Inside the dirty-water tank of a floor scrubber, water and litter come up a pipe and are turned down again by a rubber bend. We want a strainer there that a cleaner lifts out with one hand and knocks empty.

The pipe stands upright, 40 mm outside and 34 mm inside; its end is the datum. The strainer hangs on it. The bend's socket, 45 mm in bore and 14 mm deep, sits on the strainer, and its outlet, 40 mm across, points down 42 mm beside the pipe's axis and ends 12 mm above the datum. The tank's mouth, through which all this is lifted, comes within 68 mm of that axis with its seal on. The lid is 70 mm above the datum.

Catch anything over about 4 mm. Expect up to a kilogram of wet litter, detergent and daily handling. 1,000 a year.

The strainer is a round cup with a socket in its middle, so it hangs on the pipe in any position. I mould it in polypropylene, which takes detergent and knocks; one simple tool makes it, slots included.

The cup is 134 mm across at the rim, 1 mm clear of the seal on the tank's mouth, and 70 mm high. The bend's outlet reaches 62 mm from the axis and ends inside the cup, where the wall leaves it 0.5 mm. Walls and floor are 2.5 mm, and the sides taper for release.

The socket slides 24 mm down the pipe with 0.2 mm of play at its top and stops on a lip with the pipe's own 34 mm bore, so litter finds no edge. Its outside, about 45 mm, takes the rubber bend.

Twenty-four radial slots, 28 × 3.5 mm, lie right under the outlet. Together they open 2,300 mm², two and a half times the pipe's bore, so the basket drains even when partly covered.

CAD program (CadQuery, mm):

```python
"""Debris basket."""

import cadquery as cq

PIPE_D = 40
PIPE_WALL = 3
BASKET = (67, 70)
SOCKET_DEEP = 24


def make_debris_basket():
    """It hangs on the mouth of the riser, whose return bend blows down into it, and is lifted out to be emptied.
    z runs up from the basket's underside; the pipe's end, the datum, lies at z = 24."""
    (r, high), pipe = BASKET, PIPE_D / 2
    corners = [
        (pipe + 0.8, 0),
        (r - 4, 0, 4),
        (r, high),
        (r - 2.5, high),
        (r - 6.4, 2.5, 2),
        (pipe + 3.1, 2.5, 1),
        (pipe + 2.6, SOCKET_DEEP + 2.5, 2),
        (pipe - PIPE_WALL, SOCKET_DEEP + 2.5),
        (pipe - PIPE_WALL, SOCKET_DEEP),
        (pipe + 0.2, SOCKET_DEEP),
        (pipe + 0.45, 1),
    ]
    points = [corner[:2] for corner in corners]
    profile = cq.Sketch().polygon(points + points[:1])
    for x, z, radius in (corner for corner in corners if len(corner) > 2):
        profile = (
            profile.reset()
            .vertices(cq.selectors.NearestToPointSelector((x, z, 0)))
            .fillet(radius)
        )
    basket = (
        cq.Workplane("XZ")
        .placeSketch(profile.reset())
        .revolve(360, (0, 0, 0), (0, 1, 0))
    )
    return basket.cut(basket_slots())


def basket_slots():
    slot = (
        cq.Workplane("XY")
        .box(28, 3.5, 2.5, centered=(True, True, False))
        .edges("|Z")
        .fillet(1.5)
        .val()
    )
    return (
        cq.Workplane("XY")
        .polarArray(84 / 2, 0, 360, 24)
        .eachpoint(lambda place: slot.moved(place))
    )


result = make_debris_basket()
```
